A waffle iron's thermostat needs a fixed scale around its knob, readable at a glance and easy to wipe. It lies on a flat front; the datum is the spindle's axis at that surface. The spindle is 6 mm thick, with two M4 threads of the thermostat 14 mm to either side, behind the front. The knob is 41 mm across and hollow, 37 inside, and its open edge is 4.5 mm off the surface. Off is at the bottom, and the knob turns clockwise 0.9 degrees for each °C, up to 300; the scale starts at 50. The nearest neighbour is a lamp 42 mm from the axis. The front gets warm and greasy. Yearly need: 3,000.

The thermostat's own screws can hold the dial, so it has a floor with two 4.5 mm holes and needs no other fixing. The floor stays under those screws for good, hence glass-filled nylon, PA6-GF30, which creeps less than plain nylon. It is injection moulded.

The floor is 1.5 mm thick, so the 3.1 mm screw heads end 4.6 mm up, just inside the hollow knob. Around it stands a ring, 58 mm across with a 43 mm bore and 6.5 high, which overlaps the knob's edge by 2 mm and hides the screws. Its top slopes outwards to 3.5 mm, towards the reader. Cored from behind, its walls stay between about 1.5 and 2 mm, except under the dots of the scale: the larger ones leave about 0.9 mm at their inner edge.

The scale is sunk, so wiping can't remove it: a dot every 10 °C, 9 degrees apart, and a larger one every 50.

The model, in CadQuery:

```python
"""Temperature dial. A fixed ring: off is at the bottom, then clockwise a dot for each 10 C from 50 to 300."""

from math import cos, radians, sin
import cadquery as cq

CLEAR = {3: 3.4, 4: 4.5, 5: 5.5, 8: 9}  # clearance holes
SPINDLE_HOLE = 10
CONTROL_SPAN = 28  # two M4 screws, as on standard thermostats and timers
TURN = 270  # degrees that the knob turns from off to 300 C
DIAL_D, DIAL_BORE, DIAL_EDGE, DIAL_H, DIAL_FLOOR, DOT_R = 58, 43, 3.5, 6.5, 1.5, 24.5
ENGRAVE = 0.4


def polar(r, angle):
    return r * cos(radians(angle)), r * sin(radians(angle))


rim, bore = DIAL_D / 2, DIAL_BORE / 2
dial = (
    cq.Workplane("XZ")
    .polyline([(SPINDLE_HOLE / 2, 0), (bore + 1.4, 0), (bore + 1.7, DIAL_H - 2.2), (rim - 1.9, DIAL_EDGE - 1), (rim - 1.8, 0), (rim, 0),
               (rim - 0.2, DIAL_EDGE), (bore + 1, DIAL_H), (bore, DIAL_H), (bore - 0.2, DIAL_FLOOR), (SPINDLE_HOLE / 2, DIAL_FLOOR)])
    .close()
    .revolve(360, (0, 0, 0), (0, 1, 0))
    .copyWorkplane(cq.Workplane("XY"))
    .rarray(CONTROL_SPAN, 1, 2, 1)
    .circle(CLEAR[4] / 2)
    .cutBlind(DIAL_FLOOR)
)
for degrees_c in range(50, 301, 10):
    x, y = polar(DOT_R, -90 - TURN * degrees_c / 300)
    r = 0.6 if degrees_c % 50 else 0.9
    dial = dial.cut(cq.Solid.makeCone(r, r + 0.3, 2, cq.Vector(x, y, DIAL_H - 1 - ENGRAVE)))

result = dial
```
